Backbone of a quadcopter, 50 a year. Datum: rotor centre at the underside, X forward, millimetres. Four arms come in at 45 degrees with tenons 13 wide, Z 13.4 to 23, from a shoulder at radius 65 to a blunted point at 38.8. Each has a vertical M3 thread at radius 42 and a cross-screw hole at 60.5, Z 19.9, and brings 6 N of lift from radius 169. A 400 g pack, up to 48 x 33, slides in from the tail over a 1 mm pad to X 64 and must hold at 20 g; its 16 mm strap ends in two 9 x 5 eyes. A deck lands at Z 35.8, screwed also at (-72.4, ±29). The canopy stands at Z 1.4, 80 wide, with M2 screws at (0, ±39.6) and (122.5, ±22), Z 4.8. M2 screws at (119, ±5.5), Z 6, hold the camera. Behind it a display board 20 wide is taped to the floor, X 77 to 103. A 6 mm aerial stands at (-95, 31). Clients hang 100 g below on M3 screws.

The arms, deck, canopy and camera holder bolt to this piece, so I print it as one, in PLA, floor down. The floor is 1.4 mm thick and the side walls 1.6 mm. Gussets 12 mm wide rise to the four sockets, whose roofs bridge, so no support is needed. Each socket leaves 0.4 mm below the tenon and on one side; the screws draw the arm against the roof and the other side.

The bay is 49 mm wide, with rails that flare at the mouth to lead the pack in. At 20 g the pack pushes with 78 N. A stop 3.2 mm thick and 18 mm high takes that going forward, propped by two ribs. Going aft, the strap puts 39 N on each of two pegs, 9 x 5 mm. That acts 8 mm above the peg's foot block and gives about 6 MPa.

Posts carry the deck, and the two at the tail are slimmer where the strap passes. A glue cup holds the aerial. Six bosses in the floor take M3 inserts from below.

The part in CadQuery (millimetres):

```python
"""Frame."""

import math
import cadquery as cq

ROTORS = {"front right": (-45, 1, 5), "front left": (45, -1, -43), "rear left": (135, 1, 63), "rear right": (225, -1, -44)}
M3_CLEAR = 3.4
M25_CLEAR = 2.9
M3_INSERT_D, M2_INSERT_D, M3_BOSS_D = 4, 3, 8  # heat-set inserts
GAP = 0.3  # between printed pieces that slide
GLUE_GAP, LEAD_IN, LAYER = 0.15, 0.4, 0.2
FLOOR = 1.4  # the frame's floor, on which the canopy's rim stands
POD_HALF = 40
SPLIT_X = 24.4  # the canopy is longer than a hobby printer's bed, and is parted at the roof's crease
NOTCH_Z = 26.6
NOTCH_FRONT_X = 52
CANOPY_SCREW_Z = 4.8
SIDE_SCREW, NOSE_SCREW = (0, 39.6, 90), (122.5, 22, 60)
SEAT_D = 6.4
SEAT_T = 2.6
ARM_W = 16
ARM_TOP = 23
ROOT_UNDER = 13.4
TENON_W = 13
TENON_EDGE = 1.8
MOUTH_R = 65
CROSS_SCREW_R, CROSS_SCREW_Z = 60.5, 19.9
ROOT_SCREW_R = 42
BATTERY_L = 140
BATTERY_TAIL_X = -76
PACK_WIDEST, PACK_TALLEST = 48, 33  # the greatest pack, swelling included, that the bay takes; the strap takes lengths of 130 to 146
FOAM_T = 1
FOAM_L = 130
FOAM_W = 42
BATTERY_Z, BATTERY_X = FLOOR + FOAM_T, BATTERY_TAIL_X + BATTERY_L / 2
STRAP_W = 16
STRAP_Z = 7
WALL, SIDE_Y, SIDE_TOP = 1.6, 35.4, NOTCH_Z - GAP
SIDE_END = [(-68, 0), (-80, 11.5), (-87, SIDE_TOP)]  # the side walls' swept tail edge
SIDE_SLIT_X, SIDE_SLIT = -72, (11, 2.4)
SIDE_VENT = [(-62, 17), (-52, 17), (-57, 23)]
SIDE_WINDOW_X, SIDE_WINDOW = 12, [(-8, 8), (8, 8), (8, 14), (0, 22), (-8, 14)]  # behind the canopy's skirt
SOCKET_W, SOCKET_UNDER, SOCKET_MOUTH_TOP, SOCKET_PLAY = 17.6, 11.4, 24.2, 0.4  # the arms plug into the frame
GUSSET_W, GUSSET_FOOT_R, WEB_W = 12, 51.5, 1.4
FLOOR_TAIL = [(-77, 32), (SIDE_END[0][0], SIDE_Y), (-56, SIDE_Y), (-46, POD_HALF), (SPLIT_X, POD_HALF), (NOTCH_FRONT_X - 1, 38.6), (NOTCH_FRONT_X - 1, 37.6)]
FLOOR_NOSE = [FLOOR_TAIL[-1], (65, 36.1), (85, 33.1), (103, 28.5), (118, 22.3), (128, 15.4), (133.5, 7), (134.5, 0)]  # inside the nose's rim
KERB_T, KERB_TOP, KERB_END_X = 1.2, 5, 112
BAY_HALF, RAIL_TOP, STOP_TOP, STOP_T, STOP_GUSSET = PACK_WIDEST / 2 + 0.5, 6, 18, 3.2, 12
BAY_SKIN, FLARE_L, FLARE_ANGLE = 1.2, 8, 20  # the wall between bay and tenons, and the rails' lead-in
POST_D, DECK_UNDER = 7.2, BATTERY_Z + PACK_TALLEST + 0.4
ROOT_POST = ROOT_SCREW_R * math.cos(math.radians(45))
TAIL_POST_X, TAIL_POST_Y, TAIL_POST_D = -72.4, 29, 5.4
PEG_X, PEG_Y, PEG_L, PEG_W = -58, 29.2, 9, 5  # for the strap's eyes, well ahead of the pack's tail
ACCESSORY_Y = (BAY_HALF + SIDE_Y) / 2
ACCESSORY_HOLES = [(x, s * ACCESSORY_Y) for x in (-48, -14, 14) for s in (1, -1)]  # M3 inserts for skids, lights and camera holders
AERIAL_D = 6
AERIAL_AT = (-95, 31)
CUP_TOP = 12
PLINTH_X, PLINTH_L, PLINTH_W, PLINTH_TOP = 119, 16, 23, 6
HOLDER_SCREW_Y = 5.5
TAIL_SCREWS = [(TAIL_POST_X, s * TAIL_POST_Y) for s in (1, -1)]
DISPLAY_W = 20
CSK_ANGLE = 82
STANDING = (True, True, False)


def mirrored(points):
    return [(-a, b) for a, b in points]


def both_sides(plan):
    """The points of a plan's left side, which ends on the centre line, and on round the right."""
    return [*plan, *[(x, -y) for x, y in plan[-2::-1]]]


def screw_seats(x, half, heading):
    """The planes on which the heads of a pair of canopy screws bear, left and right."""
    angle = math.radians(heading)
    return [cq.Plane((x, s * half, CANOPY_SCREW_Z), (0, 0, 1), (math.cos(angle), s * math.sin(angle), 0)) for s in (1, -1)]


def led_in(d):
    """The first sizes of a hole of that diameter with a lead-in chamfer."""
    return d, d + 2 * LEAD_IN


def chamfered_section(r, y, width, under, top, low_edge, high_edge):
    half = width / 2
    side = [(half - low_edge, under), (half, under + low_edge), (half, top - high_edge), (half - high_edge, top)]
    return cq.Workplane("YZ", origin=(r, y, 0)).polyline([*side, *mirrored(side)[::-1]]).close().val()


def socket_section(r, top, edge, width=SOCKET_W):
    """Across a socket: shoulders rounded by edge, and a belly that leans in to the gusset."""
    half, foot = width / 2, GUSSET_W / 2
    belly = SOCKET_UNDER + half - foot
    return (
        cq.Workplane("YZ", origin=(r, 0, 0))
        .moveTo(foot, SOCKET_UNDER)
        .lineTo(half, belly)
        .lineTo(half, top - edge)
        .tangentArcPoint((half - edge, top), relative=False)
        .lineTo(edge - half, top)
        .tangentArcPoint((-half, top - edge), relative=False)
        .lineTo(-half, belly)
        .lineTo(-foot, SOCKET_UNDER)
        .close()
        .val()
    )


def frame_corner():
    """The front left socket with its gusset and deck post, and the room that it leaves for the arm's tenon."""
    inner = SPLIT_X + GAP
    sections = [
        socket_section(MOUTH_R, SOCKET_MOUTH_TOP, 3.6, ARM_W + 0.4),
        socket_section(MOUTH_R - 2, SOCKET_MOUTH_TOP + 0.6, 3.6),
        socket_section(CROSS_SCREW_R - 6, SIDE_TOP, 3),
        socket_section(BAY_HALF, SIDE_TOP, 3),
    ]
    gusset = (
        cq.Workplane("XZ")
        .polyline([(BAY_HALF, 0), (GUSSET_FOOT_R, 0), (MOUTH_R, SOCKET_UNDER), (BAY_HALF, SOCKET_UNDER)])
        .close()
        .extrude(GUSSET_W / 2, both=True)
    )
    post = cq.Workplane(origin=(ROOT_SCREW_R, 0, ARM_TOP)).circle(POST_D / 2).extrude(DECK_UNDER - ARM_TOP)
    socket = cq.Workplane(obj=cq.Solid.makeLoft(sections, True)).union(gusset).union(post)

    # The screws draw the tenon against the roof and one wall; all its play lies on the other two sides
    def bore(r, more):
        return chamfered_section(
            r, -SOCKET_PLAY / 2, TENON_W + SOCKET_PLAY + 2 * more, ROOT_UNDER - SOCKET_PLAY - more, ARM_TOP + more, TENON_EDGE, TENON_EDGE - GAP)

    room = cq.Workplane(obj=cq.Solid.makeLoft([bore(BAY_HALF, 0), bore(MOUTH_R - LEAD_IN, 0), bore(MOUTH_R, LEAD_IN)], True))
    room = room.union(
        cq.Workplane(origin=(ROOT_SCREW_R, 0, ARM_TOP)).circle(M3_CLEAR / 2).extrude(DECK_UNDER - ARM_TOP)
    )
    # The hole starts as a gap, a slot and a tapering square, so that the roof closes round it in short bridges
    side = M3_CLEAR + 0.2
    for layers, width in ((1, SOCKET_W), (2, side)):
        step = (
            cq.Workplane()
            .box(SOCKET_W, width, layers * LAYER, centered=(False, True, False))
            .translate((-side / 2 - 0.8, 0, 0))
            .rotate((0, 0, 0), (0, 0, 1), -45)
            .intersect(cq.Workplane().box(9, SOCKET_W - 2.8, layers * LAYER, centered=STANDING))
        )
        room = room.union(step.translate((ROOT_SCREW_R, 0, ARM_TOP)))
    room = room.union(
        cq.Workplane(origin=(ROOT_SCREW_R, 0, ARM_TOP + 2 * LAYER))
        .polygon(4, side * math.sqrt(2))
        .extrude(SIDE_TOP - ARM_TOP - 2 * LAYER, taper=12)
    )
    room = room.union(  # on the side that faces the craft's middle
        cq.Workplane("XZ").moveTo(CROSS_SCREW_R, CROSS_SCREW_Z).circle(M25_CLEAR / 2).extrude(-SOCKET_W / 2)
    )

    # fills the sharp corner between socket and side wall
    flank = [(0, GUSSET_W), (SOCKET_UNDER, GUSSET_W), (SOCKET_UNDER + (SOCKET_W - GUSSET_W) / 2, SOCKET_W), (ARM_TOP, SOCKET_W), (SIDE_TOP - 1, SOCKET_W - 2)]
    web = (
        cq.Workplane("XZ", origin=(0, SIDE_Y, 0))
        .polyline([(SIDE_Y + 6, 0), *[(SIDE_Y + width / math.sqrt(2) + WEB_W, z) for z, width in flank], (SIDE_Y + 6, SIDE_TOP - 1)])
        .close()
        .extrude(-(WEB_W + 0.3))
    )

    def quadrant(x, y):
        return cq.Workplane(origin=(x, y, 0)).box(MOUTH_R, MOUTH_R, MOUTH_R, centered=False)

    turn = (0, 0, 0), (0, 0, 1), ROTORS["front left"][0]
    return (
        socket.rotate(*turn).intersect(quadrant(inner, BAY_HALF)).union(web),
        room.rotate(*turn).intersect(quadrant(inner, BAY_HALF + BAY_SKIN)),
    )


def four_corners(shape):
    return shape.mirror("XZ", union=True).mirror("YZ", union=True)


def level(z):
    return cq.Workplane(origin=(0, 0, z))


socket, room = frame_corner()
stop_x, tail_x = BATTERY_TAIL_X + BATTERY_L, FLOOR_TAIL[0][0]

frame = (
    cq.Workplane()
    .spline(both_sides(FLOOR_NOSE))
    .polyline([*[(x, -y) for x, y in FLOOR_TAIL[::-1]], *FLOOR_TAIL])
    .close()
    .extrude(FLOOR)
)

# kerb that guides the nose
outer = [(x, y - GAP) for x, y in FLOOR_NOSE if x < KERB_END_X]
inner = [(x, y - KERB_T) for x, y in outer]
kerb = cq.Workplane().spline(outer).lineTo(*inner[-1]).spline(inner[::-1]).close().extrude(KERB_TOP)
frame = frame.union(kerb.mirror("XZ", union=True))

# side walls, with outlets for the cooling air
side_wall = (
    cq.Workplane("XZ", origin=(0, SIDE_Y, 0))
    .moveTo(*SIDE_END[0])
    .threePointArc(SIDE_END[1], SIDE_END[2])
    .lineTo(NOTCH_FRONT_X - 4, SIDE_TOP)
    .lineTo(NOTCH_FRONT_X + 3, KERB_TOP)
    .lineTo(NOTCH_FRONT_X + 3, 0)
    .close()
    .moveTo(SIDE_SLIT_X, SIDE_TOP - SIDE_SLIT[0] / 2 - 4)
    .slot2D(*SIDE_SLIT, 90)
    .polyline(SIDE_VENT)
    .close()
    .polyline([(x + SIDE_WINDOW_X, z) for x, z in SIDE_WINDOW])
    .close()
    .polyline([(x - SIDE_WINDOW_X, z) for x, z in SIDE_WINDOW])
    .close()
    .extrude(WALL)
)
frame = frame.union(side_wall.mirror("XZ", union=True))

# Battery bay: a closed floor, two rails that flare at its mouth, a ramp onto the pad and a stop in front
rail = [(stop_x, BAY_HALF), (tail_x + FLARE_L, BAY_HALF), (tail_x, BAY_HALF + FLARE_L * math.tan(math.radians(FLARE_ANGLE)))]
rails = cq.Workplane().polyline([*[(x, y + WALL) for x, y in rail], *rail[::-1]]).close().extrude(RAIL_TOP)
frame = frame.union(rails.mirror("XZ", union=True))
pad_x, lip = BATTERY_X - FOAM_L / 2 - GAP, BATTERY_Z - LAYER
frame = frame.union(
    cq.Workplane("XZ")
    .polyline([(tail_x, 0), (pad_x, 0), (pad_x, lip), (pad_x - 1, lip), (tail_x, FLOOR)])
    .close()
    .extrude(FOAM_W / 2, both=True)
)
frame = frame.union(
    cq.Workplane()
    .pushPoints([((stop_x + ROOT_POST) / 2, s * (BAY_HALF + WALL / 2)) for s in (1, -1)])
    .box(stop_x - ROOT_POST, WALL, STOP_TOP, centered=STANDING)
)
frame = frame.union(
    cq.Workplane(origin=(stop_x + STOP_T / 2, 0, 0)).box(STOP_T, 2 * (BAY_HALF + WALL), STOP_TOP, centered=STANDING)
)

# Pegs for the strap: its eyes are dropped over them, and the deck keeps them on
frame = frame.union(
    cq.Workplane()
    .pushPoints([(PEG_X, s * ACCESSORY_Y) for s in (1, -1)])
    .box(PEG_L + 3, SIDE_Y - BAY_HALF - WALL, STRAP_Z, centered=STANDING)
)
frame = frame.union(
    cq.Workplane().pushPoints([(PEG_X, PEG_Y), (PEG_X, -PEG_Y)]).slot2D(PEG_L, PEG_W).extrude(DECK_UNDER - GAP)
)
frame = frame.faces(">Z").edges().chamfer(2 * LEAD_IN)

# Posts for the deck's tail, slim where the strap passes, and braced to the side walls
strap_top = STRAP_Z + STRAP_W + 1
tail_post = (
    cq.Workplane("XZ", origin=(TAIL_POST_X, TAIL_POST_Y, 0))
    .polyline([
        (0, 0), (TAIL_POST_D / 2, 0), (TAIL_POST_D / 2, strap_top),
        (M3_BOSS_D / 2, strap_top + 2), (M3_BOSS_D / 2, DECK_UNDER), (0, DECK_UNDER),
    ])
    .close()
    .revolve(360, (0, 0), (0, 1))
)
frame = frame.union(tail_post.mirror("XZ", union=True))
frame = frame.union(
    level(SIDE_TOP - WALL)
    .pushPoints([(TAIL_POST_X, s * (SIDE_Y + TAIL_POST_Y) / 2) for s in (1, -1)])
    .box(POST_D / 2, SIDE_Y - TAIL_POST_Y - WALL, WALL, centered=STANDING)
)
frame = frame.copyWorkplane(level(DECK_UNDER)).pushPoints(TAIL_SCREWS).cskHole(*led_in(M3_INSERT_D), CSK_ANGLE, 6)

# The video aerial's cup, on a bar from the left post
frame = frame.union(
    cq.Workplane(origin=(AERIAL_AT[0], AERIAL_AT[1] - 1, 0))
    .box(TAIL_POST_X - AERIAL_AT[0], TAIL_POST_D - 1, RAIL_TOP, centered=(False, True, False))
)
frame = frame.union(cq.Workplane().moveTo(*AERIAL_AT).circle(AERIAL_D / 2 + GLUE_GAP + WALL).extrude(CUP_TOP))
frame = (
    frame.copyWorkplane(level(CUP_TOP))
    .pushPoints([AERIAL_AT])
    .cskHole(*led_in(AERIAL_D + 2 * GLUE_GAP), CSK_ANGLE, CUP_TOP - FLOOR)
)

frame = frame.union(four_corners(socket)).cut(four_corners(room))

# Bosses for the canopy's screws, and the camera's plinth
boss = (
    cq.Workplane(origin=(-CANOPY_SCREW_Z, 0, -6))
    .box(CANOPY_SCREW_Z + SEAT_D / 2, SEAT_D, 6, centered=(False, True, False))
)
hole_r = M2_INSERT_D / 2
screw_hole = (
    cq.Workplane("XZ")
    .polyline([(0, 0), (hole_r + LEAD_IN, 0), (hole_r, -LEAD_IN), (hole_r, -6), (0, -6)])
    .close()
    .revolve(360, (0, 0), (0, 1))
)
for pair in (SIDE_SCREW, NOSE_SCREW):
    for seat in screw_seats(*pair):
        place = cq.Location(seat) * cq.Location((0, 0, -SEAT_T))
        frame = frame.union(cq.Workplane(obj=boss.val().moved(place)))
        frame = frame.cut(cq.Workplane(obj=screw_hole.val().moved(place)))
frame = frame.union(cq.Workplane(origin=(PLINTH_X, 0, 0)).box(PLINTH_L, PLINTH_W, PLINTH_TOP, centered=STANDING))
for s in (1, -1):  # ribs from the plinth, which rise to prop the stop
    frame = frame.union(
        cq.Workplane("XZ", origin=(0, s * (DISPLAY_W / 2 + 1.5), 0))
        .polyline([
            (stop_x, 0), (PLINTH_X, 0), (PLINTH_X, FLOOR + 2),
            (stop_x + STOP_GUSSET, FLOOR + 2), (stop_x + STOP_T, STOP_TOP), (stop_x, STOP_TOP),
        ])
        .close()
        .extrude(WALL / 2, both=True)
    )
frame = (
    frame.copyWorkplane(level(PLINTH_TOP))
    .pushPoints([(PLINTH_X, s * HOLDER_SCREW_Y) for s in (1, -1)])
    .cskHole(*led_in(M2_INSERT_D), CSK_ANGLE, PLINTH_TOP - FLOOR)
)

# Bosses for the belly's inserts, which are melted in from below
frame = frame.union(
    cq.Workplane()
    .pushPoints(ACCESSORY_HOLES)
    .box(M3_BOSS_D + 1, SIDE_Y - BAY_HALF - WALL, RAIL_TOP, centered=STANDING)
)
belly = cq.Workplane(cq.Plane((0, 0, 0), (1, 0, 0), (0, 0, -1)))
frame = frame.copyWorkplane(belly).pushPoints(ACCESSORY_HOLES).cskHole(*led_in(M3_INSERT_D), CSK_ANGLE, RAIL_TOP)

result = frame
```
